Rotor shaft of a servo motor, 5,000 a year. Stations run from the shoulder of the output end towards the rear.

- Output end, -50 to 0: 24 k6, key 8 x 7 x 40 mm, M8 centre hole to DIN 332.
- 0 to 14: a pressed seal sleeve, bore 24.97 mm.
- 14 to 34.6: front bearing, bore 25 mm, inner ring 33.6 mm across. Sleeve and bearing go on from the front.
- 74 to 234: magnet core, bore 32.00 mm, with a balance disc at each end that takes another 6 mm of seat. All three go on hot, from the front.
- 286 to 301: rear bearing, bore 25 mm, pressed on from the rear.
- 312 to 332: sensor hub on a 1:10 taper, 20 mm falling to 18 mm, held by an M6 screw.

Loads: 70 N m peak from core to output end, 1,000 N belt pull at -25. The rotor runs with 0.5 mm of air gap.

Stress is modest. At peak torque the 20 mm of steel left beside the keyway sees 45 MPa in shear, and the belt bends the 25 mm journal at the front bearing with 49 N m, or 32 MPa. Plain C45 is enough. It is turned from bar, the keyway is milled, and journals and taper are ground between the two centre holes, so that all run true to one axis.

The diameters step up from both ends to a 38 mm collar at 240 mm. So parts go on from both ends, and the core and discs stop against that collar. Their seat is 32.035 mm, a shrink fit of 0.035 mm, which needs no key.

Bearing journals are 25.01 mm, with 31 mm shoulders, lower than the 33.6 mm ring so that a puller can grip it. Between the bearings the shaft is mostly 31 to 32 mm thick. The belt then bows it by less than 0.03 mm, little against the 0.5 mm gap.

The model, in CadQuery:

```python
"""Shaft."""

import math
import cadquery as cq

LEAD_IN = 0.5
SHEET = 0.5
SHEETS = 320
STACK_L = SHEETS * SHEET
STACK_AT = 74
STACK_END = STACK_AT + STACK_L
SHAFT_D = 24.01
SHAFT_OUT = 50
KEY = (8, 7, 40, 4)  # width, height, length, depth of the keyway
KEYWAY = 7.97  # 8 P9
FRONT_CENTRE = (8, 19, 25, 13.2)  # thread, its depth, drilled depth, mouth
REAR_CENTRE = (6, 18, 23, 9.6)
BEARING = (25, 52, 15, 33.6)  # 6205, at the rear: bore, outside, width, outside of the inner ring
DRIVE_BEARING = (20.6, 9)  # 3205: width, distance of its rows
JOURNAL_D = 25.01
FRONT_BEARING_AT = 14
FRONT_BEARING_END = FRONT_BEARING_AT + DRIVE_BEARING[0]
REAR_BEARING_AT = 286
ABUTMENT_D = 31
CORE_SEAT = 32.035
COLLAR = (38, 6)
DISC = (77, 8)
DISC_RECESS = (34, 2)  # its rim holds the balancing putty: radius, depth
TAPER = (20, 18, 312, 332)  # 1:10: diameters, stations
TAP_DRILL = {2.5: 2.05, 3: 2.5, 4: 3.3, 5: 4.2, 6: 5, 8: 6.8}
DRILL_POINT = 140


def slope(angle):
    return math.tan(math.radians(angle))


def section(*points):
    """Half section through the axis, from (radius, z)."""
    return cq.Workplane("XZ").polyline(points).close()


def tapped_hole(d, depth, drilled, mouth=None):
    """A blind tapped hole that enters at z = 0 and runs to -z; with a mouth it is a 60 degree centre hole."""
    core = TAP_DRILL[d] / 2
    entry = [(mouth / 2, 0), (d / 2, (d - mouth) / 2 / slope(30))] if mouth else [(d / 2, 0)]
    half = section((0, 0), *entry, (d / 2, -depth), (core, -depth), (core, core / slope(DRILL_POINT / 2) - drilled), (0, -drilled))
    return half.revolve(360, (0, 0, 0), (0, 1, 0))


CORE_FROM, CORE_TO = STACK_AT - DISC[1], STACK_END + DISC[1] - DISC_RECESS[1]
SHAFT_FRONT = [(SHAFT_D / 2 - 0.6, -SHAFT_OUT), (SHAFT_D / 2, 0.6 - SHAFT_OUT), (SHAFT_D / 2, 0), (JOURNAL_D / 2, 1), (JOURNAL_D / 2, FRONT_BEARING_END),
               (ABUTMENT_D / 2, FRONT_BEARING_END), (ABUTMENT_D / 2, CORE_FROM - 3), (CORE_SEAT / 2, CORE_FROM - 1), (CORE_SEAT / 2, CORE_TO), (COLLAR[0] / 2, CORE_TO)]
SHAFT_REAR = [(TAPER[1] / 2, TAPER[3]), (TAPER[0] / 2, TAPER[2]), (TAPER[0] / 2, TAPER[2] - 6), (JOURNAL_D / 2 - LEAD_IN, REAR_BEARING_AT + BEARING[2] + 2), (JOURNAL_D / 2, REAR_BEARING_AT + BEARING[2] + 0.5),
              (JOURNAL_D / 2, REAR_BEARING_AT), (ABUTMENT_D / 2, REAR_BEARING_AT), (ABUTMENT_D / 2, CORE_TO + COLLAR[1] + 3.5), (COLLAR[0] / 2, CORE_TO + COLLAR[1])]

keyway = (
    cq.Workplane("YZ", origin=(SHAFT_D / 2 - KEY[3], 0, -SHAFT_OUT / 2))
    .slot2D(KEY[2], KEYWAY, 90)
    .extrude(KEY[1])
)

shaft = (
    section((0, -SHAFT_OUT), *SHAFT_FRONT, *SHAFT_REAR[::-1], (0, TAPER[3]))
    .revolve(360, (0, 0, 0), (0, 1, 0))
    .cut(keyway)
    .cut(tapped_hole(*FRONT_CENTRE).rotate((0, 0, 0), (1, 0, 0), 180).translate((0, 0, -SHAFT_OUT)))
    .cut(tapped_hole(*REAR_CENTRE).translate((0, 0, TAPER[3])))
)

result = shaft
```
